Inside a hollow robot joint, wires need shielding from a shaft that spins at 3,000 rpm, and the slow output side must carry an encoder ring to the far end. With the output seam as zero, the output flange has a 20 mm bore from its face at 12 mm to 17 mm, and the reducer continues that bore to 35 mm. The shaft, bored 20.5 mm, runs from 35.7 to 117.8 mm. The encoder ring has a 19 mm bore and an inner lip that must stop at 128 mm. Finished wire plugs need a clear 14 mm passage, with no edge to cut them as the wires twist a full turn each way. Build 4,500 a year.

One part can do both jobs: a tube fixed to the slow flange, passing through the fast shaft. I turn it from 6061 drawn tube, since the load is only an encoder ring and its wires.

The bore is 16 mm and the long sleeve 19 mm outside, so the wall is 1.5 mm. Inside the 20.5 mm shaft this leaves 0.75 mm of air all round. Both ends of the bore have 0.5 mm chamfers for the wires.

At the flange, a 23 mm head, 1.5 mm thick, sets the depth. Behind it a 19.96 mm pilot runs for 19 mm through flange and reducer. This long guide keeps the far end central, which the encoder needs; the flange's 5 mm alone would guide it poorly.

The pilot tapers to the sleeve before the spinning shaft begins. The sleeve ends at 128 mm, where it stops the encoder ring's lip.

CAD program (CadQuery, mm):

```python
"""Large wire tube."""

import cadquery as cq

SLIP = 0.02  # off the radius of a spigot that slides in
LEAD_IN = 0.5
BOARD, BOARD_POST = 1.6, 17
READER = 0.9
READ_GAP = 0.6
RING_HEIGHT = 5.6
RING_LIP = 0.7

socket, web_end = 12, 17
race_length = 15
centre_r = 10
deck = 103
tube_r, tube_bore_r = 9.5, 8

race_end = web_end + race_length
board = deck + BOARD_POST
output_track = board + BOARD + READER + READ_GAP


def make_wire_tube():
    """Head, bonded pilot, and the sleeve that carries the output encoder."""
    head, end = socket - 1.5, output_track + RING_HEIGHT - RING_LIP
    head_r, pilot_r = centre_r + 1.5, centre_r - SLIP
    return (
        cq.Workplane("XZ")
        .moveTo(tube_bore_r, head + LEAD_IN)
        .lineTo(tube_bore_r + LEAD_IN, head)
        .lineTo(head_r, head)
        .lineTo(head_r, socket)
        .lineTo(pilot_r, socket)
        .lineTo(pilot_r, race_end - 1)
        .lineTo(tube_r, race_end)
        .lineTo(tube_r, end - 0.2)
        .lineTo(tube_r - 0.2, end)
        .lineTo(tube_bore_r + LEAD_IN, end)
        .lineTo(tube_bore_r, end - LEAD_IN)
        .close()
        .revolve(360, (0, 0), (0, 1))
    )


result = make_wire_tube()
```
